- Outer door of a substation's transformer room. It opens 100° and lets in some cooling air low down.
- Datum: middle of the opening, outer wall face. The opening is 1050 wide and 1744 high (mm).
- Hinge axis 523.5 to the right and 9 in front, hinges at heights −632, 248 and 668. Their flags, 2.5 thick, lie in the side gap and reach 25 behind the face.
- Seal 12 thick on stops 38 behind the face, to be squeezed to 8.
- Lock body 84 x 132, centred 437 to the left at mid-height. Its outer rim is 100 x 168.
- Filter pocket 616 x 460 behind the door, centred 486 below the datum. Free inlet about 0.025 m².
- Nameplate rivets, 4 mm: 208 x 80 apart, centred 684 up. Sign rivets, 4 mm: (±121, 398) and (0, 585).
- Driving rain, dust, IP23, wind of 35 m/s.
- 200 a year.

This door has to close on a seal, carry a lock and breathe without letting rain in. I make it as one tray of 2 mm DC01 sheet, punched and folded. At 200 a year one small louvre tool, struck 60 times, replaces a large die.

- **Outline, 1044 x 1732:** the 3 mm side gaps take the 2.5 mm hinge flags.
- **Folds, 30 deep:** the edge stops 38 − 30 = 8 mm before the seal's seat, which gives the wanted squeeze. The folds also give the flags a face to be welded to, and stiffen the leaf against 735 Pa × 1.81 m² = 1.3 kN of wind. Walls no longer than their bends would stop 5 mm short of each corner and leave a slit 4.2 mm wide, which lets rain and dust past the seal. So the walls of the side folds run 5 mm further at each end and those of the top and bottom folds 3 mm, and they meet. The four corners are welded shut, together with the 5 mm notch that is left between the bends, and ground flush.
- **Louvres, four columns of 15:** 60 × 91 × 4.6 mm = 0.025 m². The hoods open downward and shed rain, and a 4.6 mm throat stops the 12.5 mm probe of IP23. The field, 595 x 429, lies within the filter pocket.
- **Lock cutout, 84.5 x 132.5:** 0.25 mm of play all round, hidden by the lock's rim.
- **Rivet holes:** 4.3 mm.

CAD program (FreeCAD, mm):

```python
"""Right louvred leaf."""

import math
import FreeCAD as App
import Part
from FreeCAD import Vector

LENGTH = 4800
CHANNEL_H = 126
FLOOR_T = 4
FLOOR = CHANNEL_H + FLOOR_T
SKIN = 2
BEND = 3
RIVET_HOLE = 4.3
LOW_HEAD = 1874
POST_FAR = 180  # leg of the corner posts
LOW_BAY = (3570, LENGTH - POST_FAR)
LOW_W = LOW_BAY[1] - LOW_BAY[0]
GAP = 3
SILL_GAP = 6
LEAF_D = 30
LOW_Z = (FLOOR + LOW_HEAD) / 2
LOW_H = LOW_HEAD - FLOOR
LOCK_IN = 85
LOUVRE_L, LOUVRE_W, LOUVRE_H, LOUVRE_PITCH, LOUVRES, LOUVRE_Z = 100, 16, 7, (165, 29.5), (4, 15), 516
ROOM_PLATE_Z = 1686
SIGN_RIVETS = ((-121, 0), (121, 0), (0, 187))
SIGN_Z = 1400
PLATE_RIVETS = (208, 80)
POCKET_W = 76
POCKET_H = 124
LOCK_CUTOUT = (POCKET_W + 8.5, POCKET_H + 8.5, 8)
UP = Vector(0, 0, 1)
RIGHT = Vector(1, 0, 0)
IN = Vector(0, 1, 0)


def about(size, middle=0):
    return middle - size / 2, middle + size / 2


def row(count, pitch, middle=0):
    return [middle + (i - (count - 1) / 2) * pitch for i in range(count)]


def grid(us, vs):
    return [(u, v) for u in us for v in vs]


def prism(points, way):
    """Extrudes a polygon."""
    return Part.Face(Part.makePolygon(points + points[:1])).extrude(way)


def folded(x, length, depth, t, past, r=BEND):
    """A folded edge along Z, with its bend starting at x. Its wall runs so far past the bend at each end. r is the inside radius."""
    bend = r + t

    def arc(radius):
        middle = Vector(x + radius * math.sin(math.pi / 4), bend - radius * math.cos(math.pi / 4), -length / 2)
        return Part.Arc(Vector(x, bend - radius, -length / 2), middle, Vector(x + radius, bend, -length / 2)).toShape()

    wall = Part.makePolygon([
        Vector(x + bend, bend, -length / 2),
        Vector(x + bend, depth, -length / 2),
        Vector(x + r, depth, -length / 2),
        Vector(x + r, bend, -length / 2),
    ])
    root = Part.makeLine(Vector(x, t, -length / 2), Vector(x, 0, -length / 2))
    section = Part.Wire([arc(bend)] + wall.Edges + [arc(r), root])
    long_wall = Part.makeBox(t, depth - bend, length + 2 * past, Vector(x + r, bend, -length / 2 - past))
    return Part.Face(section).extrude(UP * length).fuse(long_wall)


def pan(w, h, t, depth, r=BEND):
    """A rectangular tray about the origin that faces the front, with its folds inward."""
    flat_w, flat_h = w - 2 * (r + t), h - 2 * (r + t)
    sheet = Part.makeBox(flat_w, t, flat_h, Vector(-flat_w / 2, 0, -flat_h / 2))
    # The side walls cover the ends of the other two; the corners are welded shut, notches too, and ground flush.
    side = folded(flat_w / 2, flat_h, depth, t, r + t, r)
    end = folded(flat_h / 2, flat_w, depth, t, r, r)
    folds = [
        side,
        side.rotated(Vector(), IN, 180),
        end.rotated(Vector(), IN, 90),
        end.rotated(Vector(), IN, 270),
    ]
    return sheet.multiFuse(folds).removeSplitter()


def louvre(length=LOUVRE_L, wide=LOUVRE_W, high=LOUVRE_H):
    """One pressed hood, open at its lower edge."""
    slope = prism([
        Vector(-length / 2, 0, -wide / 2),
        Vector(-length / 2, 0, wide / 2),
        Vector(-length / 2, -high, -wide / 2),
    ], RIGHT * length)
    ends = prism([
        Vector(-length / 2, 0, -wide / 2),
        Vector(length / 2, 0, -wide / 2),
        Vector(length / 2 - high, -high, -wide / 2),
        Vector(high - length / 2, -high, -wide / 2),
    ], UP * wide)
    return slope.common(ends)


def plate_rivets(z):
    return grid(about(PLATE_RIVETS[0]), about(PLATE_RIVETS[1], z))


def sign_rivets(z):
    return [(u, z + v) for u, v in SIGN_RIVETS]


def free_edge(bay, hand, inset):
    """X of a place at some distance from a leaf's free edge. hand is 1 with the hinges on the right."""
    return -hand * (bay / 2 - GAP - inset)


LOUVRE_SPOTS = grid(row(LOUVRES[0], LOUVRE_PITCH[0]), row(LOUVRES[1], LOUVRE_PITCH[1], LOUVRE_Z - LOW_Z))


def press_louvres(leaf, hood, spots, t):
    leaf = leaf.multiFuse([hood.translated(Vector(x, 0, z)) for x, z in spots])
    return leaf.cut([hood.translated(Vector(x, t, z)) for x, z in spots])


bay = LOW_W
high = LOW_H
hand = 1
rivets = plate_rivets(ROOM_PLATE_Z - LOW_Z) + sign_rivets(SIGN_Z - LOW_Z)

leaf = pan(bay - 2 * GAP, high - 2 * SILL_GAP, SKIN, LEAF_D)
leaf = leaf.cut([Part.makeCylinder(RIVET_HOLE / 2, SKIN, Vector(x, 0, z), IN) for x, z in rivets])

lock_w, lock_h, lock_r = LOCK_CUTOUT
lock = Part.makeBox(lock_w, SKIN, lock_h, Vector(free_edge(bay, hand, LOCK_IN) - lock_w / 2, 0, -lock_h / 2))
lock = lock.makeFillet(lock_r, [e for e in lock.Edges if e.BoundBox.YLength > SKIN / 2])
leaf = leaf.cut(lock)

leaf = press_louvres(leaf, louvre(), LOUVRE_SPOTS, SKIN)

result = leaf.removeSplitter()
Part.show(result)
```
